- The scrubbing surface of one half of a pool robot's roller, for tiles, liner and concrete.
- Datum: the roller's axle, at the roller's middle; lengths outward, in mm.
- It goes over two rigid cores, 43 in diameter, from 0 to 154. They have four keys, 90° apart, 2.8 wide and 1.1 high, which must drive it.
- At 154 a track wheel starts.
- A foam climbing ring sits on it from 113 to 146: bore 47, outside 88. It must neither turn on the skin nor creep off outward.
- The floor is 44 from the axle, and the brush has to bear on it along with the ring.
- 60 rpm, either way. Seams and grout lines pass under it all day.
- Must come off by hand when worn.
- Pool water, chlorinated or salt; 80,000 a year.

It is worn out and replaced, so it holds by stretch alone. A 42.2 mm bore on 43 mm cores stretches it by 2 %, and four grooves take the keys. TPE is soft enough for that, and injection moulds in one shot.

- The sleeve is 48 mm across and 153 mm long. Its wall of 2.9 mm carries 20 rows of fins.
- The fins are 20 mm high and reach 88 mm across, the same as the ring, so they touch the floor with it. They taper from 2.9 mm to 2 mm.
- Slits 5 mm deep, every 8 mm, part the fin tips into fingers that bend one by one over a grout line.
- Under the ring the fins run on as ribs 0.9 mm high, which bite into the foam. A bead 50 mm across, just outside the ring, keeps it on.
- The mould has a mandrel and four jaws, which draw outward. Fins that don't lie along a jaw's draw bend as it leaves.

The part in FreeCAD (millimetres):

```python
"""Brush skin. Rows of slit fins, which run on as low ribs that bite into the climbing ring; a bead keeps the ring on."""

import FreeCAD as App
import Part
from FreeCAD import Vector

RING_D, RING_W, RING_Y = 88, 33, 113
SKIN_D, SKIN_L, FIN_D, FIN_ROWS, FINGER_PITCH = 48, 153, RING_D, 20, 8  # the wet rings give, and the fins bear on the floor
CORE_D = 43
CORE_KEY = 1.1
AXIS = Vector(0, 0, 1)


def face(points):
    """A flat face with straight sides through points."""
    return Part.Face(Part.makePolygon(points + points[:1]))


r, tip, seat, bead = SKIN_D / 2, FIN_D / 2, RING_Y - 0.3, RING_Y + RING_W
edge = [(r - 1, 0), (tip, 0)]
for k in range(1, int(seat / FINGER_PITCH)):
    edge += [(tip, k * FINGER_PITCH - 1), (tip - 5, k * FINGER_PITCH - 0.5), (tip - 5, k * FINGER_PITCH + 0.5), (tip, k * FINGER_PITCH + 1)]
edge += [(tip, seat), (r + 0.9, seat), (r + 0.9, bead + 2), (r - 1, bead + 2)]

bore = CORE_D / 2 - 0.4
profile = [(bore, 0), (r, 0), (r, bead), (r + 1, bead + 1), (r + 1, bead + 3), (r - 0.5, SKIN_L), (bore, SKIN_L)]
skin = face([Vector(x, 0, z) for x, z in profile]).revolve(Vector(0, 0, 0), AXIS, 360)

side = face([Vector(x, -2, z) for x, z in edge]).extrude(Vector(0, 4, 0))
taper = [(r - 1, -1.45), (tip, -1), (tip, 1), (r - 1, 1.45)]
fin = side.common(face([Vector(x, y, 0) for x, y in taper]).extrude(Vector(0, 0, SKIN_L)))
fins = [fin.rotated(Vector(0, 0, 0), AXIS, k * 360 / FIN_ROWS) for k in range(FIN_ROWS)]
skin = skin.multiFuse(fins).removeSplitter()

key = Part.makeBox(CORE_D / 2 + CORE_KEY - (bore - 1), 2.6, SKIN_L, Vector(bore - 1, -1.3, 0))
for k in range(4):
    skin = skin.cut(key.rotated(Vector(0, 0, 0), AXIS, k * 90))

result = skin.removeSplitter()
Part.show(result)
```
